An emergency stop button sits in the side of a robot's cabinet. The plastic side panel has to come off without disturbing the button, so the button needs its own support from the frame.

Datum: the outer front edge of a 40 mm aluminium post at the button's height. x runs forward from the post's front face, z outward from its outer face.

- Button axis at x = 45, pointing outward. It needs a 22 mm panel hole and seats at z = 0; its nut behind is 29 mm across.
- The side panel's inner face lies at z = 0. Nothing may stand proud of it except the button.
- The post's front face offers two M5 threads at z = −20, 16 mm above and below the axis.
- A hard slap of 200 N on the button must not bend the support.
- Indoor use, 200 a year.

The button faces outward and the threads face forward, so the part is an L: one leg on the post, one flange behind the panel. I cut it from 3 mm S235, fold it once and zinc-plate it.

The slap acts 42 mm from the leg, which is 8.4 N m. Across the 60 mm width the bend sees 6 × 8,400 / (60 × 3²) = 93 MPa, well below the 235 MPa yield.

The same push pries the leg off the post about its inner edge. That edge lies 7 mm beyond the screws, so they share 200 × 45 / 7 = 1.3 kN, which two M5 screws carry.

The button hole is 22.4 mm. The flange runs 26 mm past its centre, so the nut bears on metal all round. The flange's outer face is flush with the post, and the panel lies flat over both.

The model, in build123d:

```python
"""Stop bracket."""

from collections import namedtuple
from math import radians, sin, tan
from build123d import *

THICK_SHEET = 3
POST = 40
MID_X = (-70, 76)
STOP_AT = (141, 548)
DOWN = (0, 0, -1)
CLEARANCE = {2: 2.4, 2.5: 2.9, 3: 3.4, 4: 4.5, 5: 5.5, 6: 6.6, 8: 9, 10: 11}
CAP_HEAD = {2: 3.8, 2.5: 4.5, 3: 5.5, 4: 7, 5: 8.5, 6: 10, 8: 13, 10: 16}
Hole = namedtuple("Hole", "at along d depth kind blind sink counterbore pitch", defaults=("drill", False, 0, None, None))


def clear(at, along, m, depth, sunk=False, counterbore=0):
    """Clearance hole for a metric screw, countersunk for ISO 10642 or counterbored for ISO 4762."""
    return Hole(at, along, CLEARANCE[m], depth, sink=2.24 * m * sunk, counterbore=(CAP_HEAD[m] + 0.5, counterbore) if counterbore else None)


def pilot(hole):
    """Diameter of the drill that opens a hole, and the depth of its full diameter."""
    if hole.kind == "tap":
        return round(hole.d - hole.pitch + 0.001, 2 if hole.d < 3 else 1), hole.depth + 2 * hole.pitch * hole.blind
    if hole.kind == "ream":
        return round(hole.d - (0.5 if hole.d > 13 else 0.2), 1), hole.depth + 0.5 * hole.blind
    return hole.d, hole.depth


def drill(holes):
    """Cuts holes in the part being built; threads are plain, at their major diameter."""
    cutters = []
    for hole in holes:
        r = hole.d / 2
        mouth = [(r, 0)]
        if hole.sink:
            mouth = [(hole.sink / 2, -2), (hole.sink / 2, 0), (r, hole.sink / 2 - r)]
        if hole.counterbore:
            across, deep = hole.counterbore
            mouth = [(across / 2, 0), (across / 2, deep), (r, deep)]
        d, depth = pilot(hole)
        bottom = [(d / 2, hole.depth), (d / 2, depth), (0, depth + 0.3 * d)] if hole.blind else [(0, hole.depth)]
        points = dict.fromkeys([(0, mouth[0][1]), *mouth, (r, hole.depth), *bottom])
        half = Face(Wire.make_polygon([(x, 0, z) for x, z in points]))
        cutters.append(Plane(hole.at, z_dir=hole.along) * Solid.revolve(half, 360, Axis.Z))
    add(cutters, mode=Mode.SUBTRACT)


def both(size):
    return (-size, size)


def corners(points):
    """Each corner of a closed outline, with its size and the directions to its two neighbours."""
    for before, (x, y, *size), after in zip([points[-1], *points], points, [*points[1:], points[0]]):
        corner = Vector(x, y)
        yield corner, sum(size), (Vector(before[:2]) - corner).normalized(), (Vector(after[:2]) - corner).normalized()


def outline(points):
    """A face through corners (x, y) or (x, y, radius)."""
    runs = []
    for corner, r, back, on in corners(points):
        half = radians(back.get_angle(on)) / 2
        runs.append([corner + back * (r / tan(half)), corner + (back + on).normalized() * (r / sin(half) - r), corner + on * (r / tan(half))] if r else [corner])
    edges = []
    for run, following in zip(runs, [*runs[1:], runs[0]]):
        if len(run) == 3:
            edges.append(Edge.make_three_point_arc(*run))
        if (run[-1] - following[0]).length > 1e-4:
            edges.append(Edge.make_line(run[-1], following[0]))
    face = Face(Wire(edges))
    return face if face.normal_at().Z > 0 else -face


def prism(points, z0, z1, mode=Mode.ADD, on=Plane.XY):
    """Extrudes an outline from z0 to z1 along the plane's normal."""
    extrude(on.offset(z0) * outline(points), z1 - z0, on.z_dir, mode=mode)


ACROSS = Plane.XZ  # an outline in x and z; its normal is -y


def bent(path, t, y0, y1):
    """Sheet of thickness t, bent at an inside radius t; path is its middle line in x and z."""
    left, right = [], []
    for k, (corner, _, back, on) in enumerate(corners(path)):
        before, after = (on if k == 0 else -back), (-back if k == len(path) - 1 else on)
        side = Vector(-(before + after).Y, (before + after).X) * (t / 2 / (1 + before.dot(after)))
        turn = before.cross(after).Z
        left.append(((corner + side).X, (corner + side).Y, 0 if abs(turn) < 1e-6 else t if turn > 0 else 2 * t))
        right.append(((corner - side).X, (corner - side).Y, 0 if abs(turn) < 1e-6 else 2 * t if turn > 0 else t))
    prism([*left, *reversed(right)], -y1, -y0, on=ACROSS)


INWARD = (-1, 0, 0)
STOP_BRACKET = [(1.5, -27), (1.5, -1.5), (STOP_AT[0] - MID_X[1] - POST / 2 + 26, -1.5)]
STOP_BRACKET_HOLES = [clear((THICK_SHEET, y, -POST / 2), INWARD, 5, THICK_SHEET) for y in both(16)]

with BuildPart() as part:
    bent(STOP_BRACKET, THICK_SHEET, -30, 30)
    drill([*STOP_BRACKET_HOLES, Hole((STOP_BRACKET[-1][0] - 26, 0, 0), DOWN, 22.4, THICK_SHEET)])

result = part.part
```
